Two flat antennas sit on a mast, each tilted outward by hand and clamped. Design the bracket between an antenna and the yoke that holds it; twenty a year.

Datum: pivot axis, horizontal; outboard and up are positive, mm.
- Yoke: two cheeks, 110 apart inside, reach 14 outboard. Its floor is 22 below the pivot and reaches 6 outboard; the inside corners have 7.5 radii.
- Pivot: an M6 screw through each cheek. It clamps a sleeve, 12 in diameter and 7 long, to the bracket, and the sleeve turns in the 5 thick cheek.
- Clamp: an M6 lever screw through a curved slot in one cheek, 26 from the pivot and 14 degrees inboard of vertical with the antenna upright.
- Antenna: 365 square, 20 thick, 1.2 kg. Four M5 threads in its back, 50 along the pivot by 32 high, centred 13.5 above the pivot; its own centre is 160 above.
- Tilt: 0 to 20 degrees outward.
- Indoors; the second antenna's bracket starts 58 inboard.

The antenna needs a flat back plate and the pivots need two ears, so one sheet bent to a channel serves. It is laser-cut from 5 mm 5052 aluminium, thick enough to hold pressed-in M6 nuts, which leaves no loose nuts to hold while tilting. The ears' holes are drilled in line after bending.

Over the ears it measures 109.2 mm, so it slips between the cheeks with 0.8 mm to spare, and the clamp pulls one ear against its cheek. The back plate's face lies 20 mm outboard of the pivot, which keeps the upright antenna 6 mm clear of the yoke.

At 20 degrees the antenna's weight acts about 83 mm outboard: 11.8 N × 0.083 = 1 N m, or 38 N at the clamp's 26 mm, which a hand lever holds easily. The ears end 11 mm below the pivot, and so clear the yoke's rounded corners when tilted. They reach 18 mm inboard, well short of the second bracket. Their free corners are rounded to 8 mm.

The part in CadQuery (millimetres):

```python
"""Antenna bracket. Built about its pivot, the panel on +x."""

import math
import cadquery as cq

PLAY = 0.8
TILT_REACH = 20
CLAMP_R, CLAMP_ANGLE = 26, 14  # the clamp stud, above and inboard of the pivot
YOKE_T = 5
YOKE_BEND = 7.5
YOKE_LENGTH = 120
EAR, EAR_LOW, EAR_HIGH, ANTENNA_BOLTS = 38, -11, 38, (50, 32)
CLEAR = {3: 3.4, 4: 4.5, 5: 5.5, 6: 6.6, 8: 9}
CLINCH = {4: (5.4, 7.9, 2), 5: (6.4, 8.7, 2), 6: (8.7, 11, 4)}  # hole, body, height
EARS = YOKE_LENGTH - 2 * YOKE_T - PLAY


def polar(r, degrees):
    return r * math.cos(math.radians(degrees)), r * math.sin(math.radians(degrees))


def clamp_at(tilt):
    """The clamp stud from the pivot: inboard and up."""
    return polar(CLAMP_R, 90 + CLAMP_ANGLE - tilt)


y = EARS / 2
back, inner = TILT_REACH - EAR, TILT_REACH - YOKE_T

stud_holes = (
    cq.Workplane("XZ")
    .pushPoints([(0, 0), clamp_at(0)])
    .circle(CLINCH[6][0] / 2)
    .extrude(YOKE_LENGTH, both=True)
)
antenna_holes = (
    cq.Workplane("YZ", origin=(0, 0, (EAR_LOW + EAR_HIGH) / 2))
    .rarray(*ANTENNA_BOLTS, 2, 2)
    .circle(CLEAR[5] / 2)
    .extrude(2 * TILT_REACH)
)

result = (
    cq.Workplane("XY", origin=(0, 0, EAR_LOW))
    .polyline([
        (back, -y), (TILT_REACH, -y), (TILT_REACH, y), (back, y),
        (back, y - YOKE_T), (inner, y - YOKE_T), (inner, YOKE_T - y), (back, YOKE_T - y),
    ])
    .close()
    .extrude(EAR_HIGH - EAR_LOW)
    # the bends, inside and outside
    .edges("|Z and >>X[-2]").fillet(YOKE_BEND)
    .edges("|Z and >X").fillet(YOKE_BEND + YOKE_T)
    # the free corners of the ears
    .edges("|Y and <X").fillet(8)
    .cut(stud_holes)
    .cut(antenna_holes)
)
```
